Please draw the spar for a hollow wing flap. There are two flaps per aircraft and 24 aircraft a year, and one drawing should serve both sides.

The flap is 701 mm long, measured from its inboard end. The spar stands upright between a flat lower skin and a curved upper one, centred 9.5 mm behind the hinge. The clear height there falls from about 8.1 mm inboard to 6.5 mm outboard, and the upper skin slopes down toward the rear. Both skins are thin plastic and will be glued to it.

At 327 mm a brass horn, 1.5 mm thick, crosses the spar at a right angle. It brings in the servo's effort, up to about 0.65 N m in steady flight, and is glued to the skins. The air load on the flap is about 24 N. Some damp gets in.

The spar ties two thin skins into a closed tube and spreads the horn's torque along it. It is long, flat and lightly loaded, so I cut it by laser from 2 mm plywood and seal it. Plywood glues better to both skins than a plastic strip would, and stays straight over 701 mm.

The lower edge is straight, for the flat skin. The upper edge follows the curved skin less a glue line of about 0.2 mm. As that skin falls toward the rear, the height is taken at the spar's rear face, or that corner would hold the skin off.

Where the horn crosses, the two are halved into each other. The spar has a notch 1.7 mm wide from below, to half its height, and keeps the upper half whole. The horn is then held square while the glue sets. The spar is the same on both faces, so it can be turned round for the other side.

CAD program (FreeCAD, mm):

```python
"""Flap spar, drawn lying flat: x runs outboard from the flap's inboard end, y up from the lower skin, and z through the plywood from its middle."""

import math
import FreeCAD as App
import Part
from FreeCAD import Vector

BOND = 0.195  # glue line under a skin
THIN_PLY = 2
WING = [  # x, leading edge, trailing edge
    (40, -12, -256),
    (400, -16, -252),
    (780, -23, -246),
    (1100, -33, -238),
    (1300, -47, -227),
    (1450, -66, -213),
    (1540, -88, -201),
    (1580, -113, -194),
    (1596, -141, -190),
    (1602, -164, -188),
]
WING_BULGE = 0.16
EDGE_LAND = 0.4
FLAP_LINE = ((76, -198), (777, -198))
FLAP_HORN_X = 403
FLAP_STRIP = 8
STRIP = 0.5
HORN = 1.5
CONTROL_WALL = 0.85


def steps(a, b, count):
    return [a + (b - a) * k / count for k in range(count + 1)]


def along(rows, s):
    """The row at station s, on curves that pass through the given rows and never overshoot them."""
    k = max(min(sum(r[0] <= s for r in rows), len(rows) - 1), 1) - 1
    step = rows[k + 1][0] - rows[k][0]
    t, out = (s - rows[k][0]) / step, []
    for c in range(1, len(rows[0])):
        rate = [(rows[i + 1][c] - rows[i][c]) / (rows[i + 1][0] - rows[i][0]) for i in (max(k - 1, 0), k, min(k + 1, len(rows) - 2))]
        p, q = (2 * a * b / (a + b) * step if a * b > 0 else 0 for a, b in zip(rate, rate[1:]))
        out.append((1 + 2 * t) * (1 - t) ** 2 * rows[k][c] + t * (1 - t) ** 2 * p + t * t * (3 - 2 * t) * rows[k + 1][c] + t * t * (t - 1) * q)
    return out


def wing_top(x, t):
    """The height of the wing's deep side."""
    lead, trail = along(WING, x)
    c = t * t
    return (lead - trail) * WING_BULGE * t * (1 - c) * (1 + 0.35 * c) + EDGE_LAND * c


def sunk(form, s, t, depth):
    """The point that lies depth under the form's surface, in the plane of station s."""
    (u, h), (u0, h0), (u1, h1) = form(s, t), form(s, max(t - 0.001, 0)), form(s, min(t + 0.001, 1))
    size = math.copysign(math.hypot(u1 - u0, h1 - h0), form(s, 1)[0] - form(s, 0)[0])
    nu, nh = (h1 - h0) / size, (u0 - u1) / size
    (ua, ha), (ub, hb) = form(s - 0.5, t), form(s + 0.5, t)
    depth *= min(math.hypot(1, (ub - ua) * nu + (hb - ha) * nh), 2.2)
    return u + depth * nu, h + depth * nh


def turning(test, a, b):
    """Where test turns true, between a (false) and b (true)."""
    for _ in range(24):
        a, b = (a, (a + b) / 2) if test((a + b) / 2) else ((a + b) / 2, b)
    return b


def span_of(form, s, depth):
    """The part of a section that still stands over the parting plane at that depth."""
    above = lambda t: sunk(form, s, t, depth)[1] > -1e-6
    ts = [k / 50 for k in range(51) if above(k / 50)]
    return ts[0] and turning(above, ts[0] - 0.02, ts[0]), 1 if ts[-1] == 1 else turning(above, ts[-1] + 0.02, ts[-1])


def height(form, s, u, depth):
    """How high the form stands at u, depth under its surface."""
    a, b = span_of(form, s, depth)
    way = form(s, 1)[0] - form(s, 0)[0]
    return sunk(form, s, turning(lambda t: (sunk(form, s, t, depth)[0] - u) * way > 0, a, b), depth)[1]


def about(middle, size):
    return middle - size / 2, middle + size / 2


(x0, y0), (x1, y1) = FLAP_LINE
length = x1 - x0
horn = FLAP_HORN_X - x0


def surface(s, v):
    lead, trail = along(WING, x0 + s)
    return wing_top(x0 + s, math.sqrt((lead - y0 - v) / (lead - trail)))


def trailing(s):
    return along(WING, x0 + s)[1] - y0


def flap_form(s, t):
    """The deep skin of the flap: an arc about the hinge, and then the wing's own section."""
    lean, start, share = math.atan(surface(s, 0) - surface(s, -1)), math.radians(85), 0.3
    radius = (surface(s, 0) - STRIP / 2) * math.cos(lean)
    if t < share:
        a = start - (start + lean) * t / share
        return radius * math.sin(a), STRIP / 2 + radius * math.cos(a)
    v, f = -radius * math.sin(lean), (t - share) / (1 - share)
    first = radius * (start + lean) * (1 - share) / share
    v -= first * f + (v - trailing(s) - first) * f * f
    return v, surface(s, v)


def under_skin(s, v):
    return height(flap_form, s, v, CONTROL_WALL + BOND)


spar_behind = -FLAP_STRIP - 0.5 - THIN_PLY / 2

# The height at which spar and horn are halved into each other.
lap = round(under_skin(horn, spar_behind) / 2, 1)

high = [Vector(s, under_skin(s, spar_behind - THIN_PLY / 2), 0) for s in steps(0, length, 10)]
top = Part.BSplineCurve()
top.interpolate(high)

left, right = about(horn, HORN + 0.2)
rest = Part.makePolygon([
    high[-1],
    Vector(length, 0, 0),
    Vector(right, 0, 0),
    Vector(right, lap + 0.1, 0),
    Vector(left, lap + 0.1, 0),
    Vector(left, 0, 0),
    Vector(0, 0, 0),
    high[0],
])
face = Part.Face(Part.Wire([top.toShape()] + rest.Edges))

upper = face.extrude(Vector(0, 0, THIN_PLY / 2))
lower = face.extrude(Vector(0, 0, -THIN_PLY / 2))
result = upper.fuse(lower).removeSplitter()
Part.show(result)
```
